A field robot's wheel hangs on a hollow leg with a chain inside. We need the wall that closes the leg's open side: a channel 263.2 mm wide inside and 1,248 high, with a plate across each end. Heights are from the lower end, sideways sizes from the middle.

- At 157: a service port. Its cover has a 95.5 spigot, an O-ring groove from 101 to 109 across, and four M5 on a 122 circle at 45°.
- At 1,083: a 50 mm gearmotor shaft passes, and is set from 3 down to 13 up. Four M10 at ±88, heights 1,038 and 1,138.
- Six M12 to the chassis at ±110, heights 392, 517 and 642; a 10 mm dowel at +110, height 454.
- At 1,212: a G3/8 breather.

Threaded bars and rings are welded behind the screws, and the bar behind the dowel locates it. The chain pulls 6.9 kN on the M10s; an M12 sees up to 4 kN. Fluid grease inside, mud outside. 160 a year.

The wall is flat and full of holes, so it is one laser-cut blank of 3.4 mm S355, welded in and powder coated. At 263.2 mm it fills the channel between its flanges. Two long seams to the flanges and two short ones to the end plates close the box and keep the grease in; it collects at the bottom, so the lower short seam must be as tight as the long ones.

The service port is 96 mm. That passes the cover's spigot and leaves a 2.5 mm land inside the O-ring's groove. The shaft port is 90 mm: with the shaft 13 mm up, 45 − 25 − 13 = 7 mm stays clear.

The threads are in the pieces behind, so this wall only has to let the screws through: 14 mm for M12, 11 for M10, 5.5 for M5. The dowel's hole is also 14 mm, because the bar locates the dowel and a second tight hole would fight it. The breather gets 17 mm.

The part in CadQuery (millimetres):

```python
"""Leg back. The named heights count from the ground; the wall's lower end, at LEG_Z, is the sketch's zero."""

import math

import cadquery as cq

LEG_T = 3.42
CLEAR = {3: 3.4, 4: 4.5, 5: 5.5, 6: 6.6, 8: 9, 10: 11, 12: 13.5, 16: 17.5}
TYRE_D = 750
AXLE_Z = TYRE_D / 2
LEG_W = 270
LEG_Z = 218
LEG_H = 1248
DRIVE_Z = 1301
COVER_PORT = 96
COVER_PCD = 122
BREATHER_Z, PLUG_HOLE = 1430, 17
BOLT_Y, BOLT_Z, DOWEL_Z = 110, (610, 735, 860), 672  # leg to chassis
SHAFT_PORT = 90
SLIDE_TRAVEL = (-3, 13)
SLIDE_Y = 88
SLIDE_Z = 50
SLIDE_MIDDLE = sum(SLIDE_TRAVEL) / 2
SLIDE_BOLTS = [(y, z + SLIDE_MIDDLE) for y in (-SLIDE_Y, SLIDE_Y) for z in (-SLIDE_Z, SLIDE_Z)]


def ring_of(pcd, count, start=0):
    angles = [math.radians(start + 360 * k / count) for k in range(count)]
    return [(pcd / 2 * math.cos(a), pcd / 2 * math.sin(a)) for a in angles]


back = (
    cq.Workplane("XY")
    .box(LEG_W - 2 * LEG_T, LEG_H, LEG_T, centered=(True, False, False))
    .faces(">Z")
    .workplane(origin=(0, -LEG_Z, 0))
    .pushPoints([(0, AXLE_Z)])
    .hole(COVER_PORT)
    .pushPoints([(0, DRIVE_Z)])
    .hole(SHAFT_PORT)
    .pushPoints([(y, DRIVE_Z + z) for y, z in SLIDE_BOLTS])
    .hole(CLEAR[10])
    .pushPoints([(x, AXLE_Z + y) for x, y in ring_of(COVER_PCD, 4, 45)])
    .hole(CLEAR[5])
    .pushPoints([*[(y, z) for y in (-BOLT_Y, BOLT_Y) for z in BOLT_Z], (BOLT_Y, DOWEL_Z)])
    .hole(14)
    .pushPoints([(0, BREATHER_Z)])
    .hole(PLUG_HOLE)
)

result = back
```
